- The vertical pivot between a bogie and the machine that rests on it. It is welded to the bogie; the machine turns on it a few times a season.
- Datum: the face that carries the weight, z = 0, up positive.
- Two bronze bushes of 80 mm bore run on it, from 0 to 65 mm and from 180 to 240 mm. The lower one has a flange of 100 mm that rests on the datum face, and a 3.5 mm chamfer at its bore there.
- Below, a 15 mm plate with a 60.6 mm hole has its top at z = -20.
- An M16 bolt enters from the side at z = 145 and reaches to 32.5 mm from the axis. It must stop the machine from lifting off, yet let it turn.
- Load: 25 kN down and up to 13 kN m of bending.
- 20 a year.

The bending is greatest near the shoulder. A journal of 79.8 mm has a section modulus of 49,900 mm³, so 13 kN m gives 260 MPa. The shoulder needs a bar of more than 100 mm, in which S355 yields at about 295 MPa; that is enough but not generous. A 3 mm radius therefore eases the corner at the shoulder, and the bush's chamfer clears it. S355 also welds readily to the plate.

The shoulder is 100 mm across and 20 mm thick, and matches the bush's flange. Below it a 60 mm spigot, 15 mm long, centres the piece in its plate.

The keeper bolt runs in a groove 18 mm wide and 62 mm in diameter. It has 1 mm of play up and down and 1.5 mm at its tip, and overlaps the journal by 7.4 mm. The groove lies between the bushes, where the moment has fallen to about 5.5 kN m, so the thinner section sees about 235 MPa. Sharp inner corners would raise the stress there well above that. Reckoned as a single step, a 1 mm radius would still raise it about 2.9 times and a 2 mm radius about 2.3 times, against 2.2 times at the shoulder. Both corners therefore have a 2 mm radius. A groove as narrow as this raises the stress more than a single step does, so it remains a sharper notch than the shoulder. The bolt's chamfered tip clears it.

All of it is turned on centres. The journal is masked when the frame is painted.

The model, in OpenSCAD:

```openscad
// Spindle.

$fn = 180;

RUNNING = 0.1;  // the journal's diameter is twice this much smaller than the bore of its bushes
SPINDLE_D = 80;
SPINDLE_L = 240;
SPINDLE_SHOULDER_D = 100;
SPINDLE_SHOULDER_H = 20;
SPINDLE_SPIGOT_D = 60;
SPINDLE_FILLET = 3;
THRUST_T = 5;
KEEPER_AT = 140;
KEEPER_GROOVE_D = 62;
KEEPER_GROOVE_W = 18;
KEEPER_GROOVE_FILLET = 2;  // the keeper bolt's chamfered tip clears it
COLLAR_T = 15;
ARC_STEPS = 12;

// A piece turned about Z from its half section (diameter, z).
module turned(profile) {
    rotate_extrude()
        polygon([for (p = profile) [p[0] / 2, p[1]]]);
}

// A fillet's arc as (diameter, z) points, about a centre at diameter d and height z.
function arc(d, z, r, from, to) =
    [for (i = [0:ARC_STEPS])
        let (a = from + (to - from) * i / ARC_STEPS)
        [d + 2 * r * cos(a), z + r * sin(a)]];

SPINDLE_FIT = SPINDLE_D - 2 * RUNNING;
SPINDLE_GROOVE_Z = THRUST_T + KEEPER_AT - KEEPER_GROOVE_W / 2;
SPINDLE_PROFILE = concat(
    [
        [SPINDLE_SPIGOT_D - 2, -SPINDLE_SHOULDER_H - COLLAR_T],
        [SPINDLE_SPIGOT_D, 1 - SPINDLE_SHOULDER_H - COLLAR_T],
        [SPINDLE_SPIGOT_D, -SPINDLE_SHOULDER_H],
        [SPINDLE_SHOULDER_D, -SPINDLE_SHOULDER_H],
        [SPINDLE_SHOULDER_D, 0]
    ],
    arc(SPINDLE_FIT + 2 * SPINDLE_FILLET, SPINDLE_FILLET, SPINDLE_FILLET, 270, 180),
    [[SPINDLE_FIT, SPINDLE_GROOVE_Z]],
    // the two at the groove's floor
    arc(KEEPER_GROOVE_D + 2 * KEEPER_GROOVE_FILLET, SPINDLE_GROOVE_Z + KEEPER_GROOVE_FILLET,
        KEEPER_GROOVE_FILLET, 270, 180),
    arc(KEEPER_GROOVE_D + 2 * KEEPER_GROOVE_FILLET, SPINDLE_GROOVE_Z + KEEPER_GROOVE_W - KEEPER_GROOVE_FILLET,
        KEEPER_GROOVE_FILLET, 180, 90),
    [
        [SPINDLE_FIT, SPINDLE_GROOVE_Z + KEEPER_GROOVE_W],
        [SPINDLE_FIT, SPINDLE_L - 3],
        [SPINDLE_FIT - 4, SPINDLE_L]
    ]
);

turned(concat([[0, SPINDLE_PROFILE[0][1]]], SPINDLE_PROFILE, [[0, SPINDLE_L]]));
```
